This piece hangs a prosthetic arm from its shoulder ring and lets it lift 20° sideways. Datum: the swing axis, with heights outward from the anchor plate.

- Hinge: 5 mm axle, 30.5 mm above the axis at height 12, in a bronze bush 7 mm outside. The ears are 23.5 mm apart, with a floor at height 6 that may end the lift.
- Latch block: outer face at height 22, from 18.3 below to 19 above the axis. Threads M4 at 8 above and M5 at 13.5 below. Two 6 mm dowels stand 3.3 proud at (4, 13.5) and (5, -8.5). A 7.4 mm pin end rises 3.7 at (-3.8, 14).
- Arm bar: face at height 16, 28 wide, starting 22.5 below. M4 threads at (±6.5, -34); 4 mm dowels, 4.2 proud, at (±9.5, -27.3).

The bar brings 45 N m about the swing axis, which must reach the block. Indoors, sweat. 24 a year.

The moment has to pass from two small dowels at the bar to two at the latch block: 45 N m over 19 mm is 2.4 kN each, and over 22 mm 2.0 kN. I mill the link from 7075, anodised against sweat.

Its body is 7 mm thick. The pin's pocket is 3.9 deep, so 3.1 mm stay above it, and a width of 20 mm leaves about 2.5 mm beside it. The foot widens to 28 mm to match the bar and steps down to its face, 6.3 mm thick.

At the top the link hooks down between the ears, 22 mm wide, with a reamed 7 mm bore for the bush. A heel under the bore is cut at 20°, so that it lies flat on the floor between the ears at full lift instead of meeting it on an edge. All four screws are countersunk, which keeps the outside smooth under clothing.

The model, in CadQuery:

```python
"""Abduction link."""

import math
import cadquery as cq

ABDUCTION_RANGE = 20
BOTH = (1, -1)
PIN_UNDER = 0.01  # a pressed pin's hole is reamed so much under size: 0.018 tight, twice what pin and reamer scatter
DOWEL_D = 4
SINK = {3: 6.72, 4: 8.96, 5: 11.2}  # ISO 10642 heads
BEVEL, BEVEL_OFF = 0.8, 0.5  # edges that show, and how far beside them the chamfer mill's tip runs
MOUTH = 0.3  # countersinks start so far above the surface


def polar(r, degrees):
    return r * math.cos(math.radians(degrees)), r * math.sin(math.radians(degrees))


def outline(plane, corners):
    """A closed wire from corners (x, y) or (x, y, radius)."""
    points, path = [cq.Vector(c[0], c[1]) for c in corners], []
    for k, (corner, p) in enumerate(zip(corners, points)):
        a, b = (points[k - 1] - p).normalized(), (points[(k + 1) % len(points)] - p).normalized()
        if len(corner) > 2:
            half = a.getAngle(b) / 2
            leg = corner[2] / math.tan(half)
            path.append((p + a * leg, p + (a + b).normalized() * (corner[2] * (1 / math.sin(half) - 1)), p + b * leg))
        else:
            path.append((p,))
    wire = cq.Workplane(plane).moveTo(path[-1][-1].x, path[-1][-1].y)
    for start, *arc in path:
        wire = wire.lineTo(start.x, start.y)
        if arc:
            wire = wire.threePointArc(*arc)
    return wire.close()


def mirrored(half):
    """Corners that are symmetric about the y axis."""
    return [*half, *((-c[0], *c[1:]) for c in half[::-1])]


def bevel(body, plan, top, end_y, half):
    """Chamfers the edge of a flat top as far as end_y, where the cutter runs out at x = +-half."""
    core = outline("XY", plan).extrude(top).faces(">Z").edges().chamfer(BEVEL)
    waste = cq.Workplane("XY", origin=(-50, end_y - 100, top - BEVEL)).box(100, 100, BEVEL, centered=False).cut(core)
    body = body.cut(waste)
    for s in BOTH:
        tip = (
            cq.Workplane("XZ", origin=(s * (half + BEVEL_OFF), end_y, top))
            .polyline([(0, -BEVEL - BEVEL_OFF), (s * (BEVEL + BEVEL_OFF + 0.1), 0.1), (0, 0.1)])
            .close()
            .revolve(360, (0, 0, 0), (0, 1, 0))
        )
        body = body.cut(tip)
    return body


RING_TOP = 12
HINGE_Y = 30.5
EAR_FLOOR = 6
LINK_HALF, LINK_TOP, LINK_UNDER, FOOT_TOP, FOOT_LOW = 11, 29, 22, 22.3, 16  # the link is thick enough to take the arm's moment past its pockets to the latch block
FOOT_HALF = 14
LATCH_R = 14.5
LATCH_ANGLE = 105
LATCH_ROOM = (7.6, 3.9)
LATCH = polar(LATCH_R, LATCH_ANGLE)
LATCH_DOWEL, LATCH_DOWELS, LATCH_DOWEL_IN = (6, 8), [(4, 13.5), (5, -8.5)], 3.3  # they pass the arm's moment from the link to the block
LINK_SCREWS = [(8, 4), (-13.5, 5)]  # y and thread
FOOT_SCREWS = [(s * 6.5, -34) for s in BOTH]
FOOT_DOWELS = [(s * 9.5, -27.3) for s in BOTH]  # they pass the arm's fore-and-aft moment to the bar, 190 MPa at 45 N m
LINK_BEVELS = [(LINK_TOP, 30, LINK_HALF), (FOOT_TOP, -32.5, FOOT_HALF)]
COS, SIN = polar(1, ABDUCTION_RANGE)
HEEL = [(HINGE_Y + y * COS - (EAR_FLOOR - RING_TOP) * SIN, RING_TOP + y * SIN + (EAR_FLOOR - RING_TOP) * COS) for y in (2.5, 4.5)]
LINK_SIDE = [(25.7, 7, 4.5), *HEEL, (36, 22, 6), (21, LINK_TOP, 20), (-20, LINK_TOP, 0.5), (-22, 24.8, 2.6), (-27.5, 24.8, 0.5), (-29, FOOT_TOP, 2.6),
             (-42, FOOT_TOP), (-42, FOOT_LOW), (-21, FOOT_LOW), (-21, LINK_UNDER, 2.6), (20, LINK_UNDER, 2.6), (25.7, 17, 2.6)]
LINK_PLAN = mirrored([(FOOT_HALF, -41, 7), (FOOT_HALF, -19, 4), (10, -12, 8), (10, 14, 30), (LINK_HALF, 22, 30), (LINK_HALF, 38)])

link = outline("YZ", LINK_SIDE).extrude(15, both=True)
link = link.intersect(outline("XY", LINK_PLAN).extrude(30))
for top, end_y, half in LINK_BEVELS:
    link = bevel(link, LINK_PLAN, top, end_y, half)

# countersunk screws
for y, d in LINK_SCREWS:
    link = (
        link.copyWorkplane(cq.Workplane("XY", origin=(0, 0, LINK_TOP + MOUTH)))
        .pushPoints([(0, y)])
        .cskHole(d + 0.5, SINK[d] + 2 * MOUTH, 90)
    )
link = (
    link.copyWorkplane(cq.Workplane("XY", origin=(0, 0, FOOT_TOP + MOUTH)))
    .pushPoints(FOOT_SCREWS)
    .cskHole(4.5, SINK[4] + 2 * MOUTH, 90)
)

# foot dowels, reamed 4.4 deep in holes drilled 0.8 deeper
link = (
    link.copyWorkplane(cq.Workplane("XY", origin=(0, 0, FOOT_LOW)))
    .pushPoints(FOOT_DOWELS)
    .circle((DOWEL_D - PIN_UNDER) / 2)
    .cutBlind(4.4)
    .pushPoints(FOOT_DOWELS)
    .circle((DOWEL_D - PIN_UNDER) / 2 - 0.1)
    .cutBlind(4.4 + 0.8)
)

# latch and its block's dowels
link = (
    link.copyWorkplane(cq.Workplane("XY", origin=(0, 0, LINK_UNDER)))
    .pushPoints([LATCH])
    .circle(LATCH_ROOM[0] / 2)
    .cutBlind(LATCH_ROOM[1])
    .pushPoints(LATCH_DOWELS)
    .circle((LATCH_DOWEL[0] + 0.05) / 2)
    .cutBlind(LATCH_DOWEL_IN + 0.3)
)

# hinge
link = link.cut(
    cq.Workplane("YZ", origin=(0, HINGE_Y, RING_TOP)).circle(7 / 2).extrude(LINK_HALF + 1, both=True)
)

result = link
```
